The cast foot of a robot arm has an opening in each side, 160 mm wide and 98 mm high, through which a fitter reaches the cable coil and, on one side, a grease plug. This part closes one opening against dust and stray tools. Around the opening is a flat pad, 226 x 160 mm and centred on it, with four M8 threads at 192 x 128 mm. It carries no load beyond a knock from a boot or broom, and is taken off for greasing and cable work; 1,200 are needed a year.

A flat plate does the whole job, so it is laser-cut from 3 mm S235 sheet, with no bends and no tooling.

At 224 x 156 mm it stays inside the pad and overlaps the opening by 32 mm at the sides and 29 mm above and below. The four 9 mm holes follow the threads and leave 1 mm of play for M8 screws, enough for drilled holes in a casting. Their centres lie 16 and 14 mm from the edges.

Because fitters handle it, the corners have a 5 mm radius and the cut edges are tumbled. Paint then keeps off rust.

The model, in build123d:

```python
"""Base cover."""

import math
from build123d import *

CUT = Mode.SUBTRACT
CLEAR = {4: 4.5, 5: 5.5, 6: 6.6, 8: 9, 10: 11, 12: 13.5, 16: 17.5, 20: 24}


def outline(points):
    """A face through corners (u, v), or (u, v, radius) where they are rounded."""
    corners, edges = [], []
    for k, p in enumerate(points):
        here, r = Vector(*p[:2]), p[2] if len(p) > 2 else 0
        a, b = ((Vector(*q[:2]) - here).normalized() for q in (points[k - 1], points[(k + 1) % len(points)]))
        half = math.radians(a.get_angle(b)) / 2
        corners.append((here + a * (r / math.tan(half)), here + (a + b).normalized() * (r / math.sin(half) - r), here + b * (r / math.tan(half))) if r else (here,))
    for k, corner in enumerate(corners):
        if (corners[k - 1][-1] - corner[0]).length > 1e-6:
            edges.append(Edge.make_line(corners[k - 1][-1], corner[0]))
        if len(corner) > 1:
            edges.append(Edge.make_three_point_arc(*corner))
    face = Face(Wire(edges))
    return face if face.normal_at().Z > 0 else -face


def oblong(u0, u1, v0, v1, r=0):
    return [(u0, v0, r), (u1, v0, r), (u1, v1, r), (u0, v1, r)]


def turned(profile, place=Location()):
    """A body of revolution through corners (r, z) about the place's z."""
    return place * Solid.revolve(Plane.XZ * outline(profile), 360, Axis.Z)


def drilled(holes):
    """What drills and taps take out."""
    bodies = []
    for h in holes:
        point = 0 if h.flat else 0.3 * h.d
        thread = [(h.tap / 2, 0), (h.tap / 2, -h.thread), (h.d / 2, -h.thread)] if h.tap else [(h.d / 2, 0)]
        mouth = [(h.sink / 2, 0), (h.d / 2, (h.d - h.sink) / 2)] if h.sink else thread
        bodies.append(turned([(0, 0), *mouth, (h.d / 2, -h.depth), (0, -h.depth - point)], h.place))
    return bodies


def plate(points, thickness, holes=(), windows=(), drillings=()):
    """A flat piece on z = 0 with cut holes (x, y, d)."""
    with BuildPart() as part:
        with BuildSketch():
            add(outline(points))
            for window in windows:
                add(outline(window), mode=CUT)
            for x, y, d in holes:
                with Locations((x, y)):
                    Circle(d / 2, mode=CUT)
        extrude(amount=thickness)
        if drillings:
            add(drilled(drillings), mode=CUT)
    return part.part


def corners_of(dx, dy, d):
    return [(i * dx / 2, j * dy / 2, d) for i in (-1, 1) for j in (-1, 1)]


SHEET = 3.04
COVER_SIZE, COVER_SCREWS = (224, 156), (192, 128)

w, h = COVER_SIZE

result = plate(oblong(-w / 2, w / 2, -h / 2, h / 2, 5), SHEET, corners_of(*COVER_SCREWS, CLEAR[8]))
```
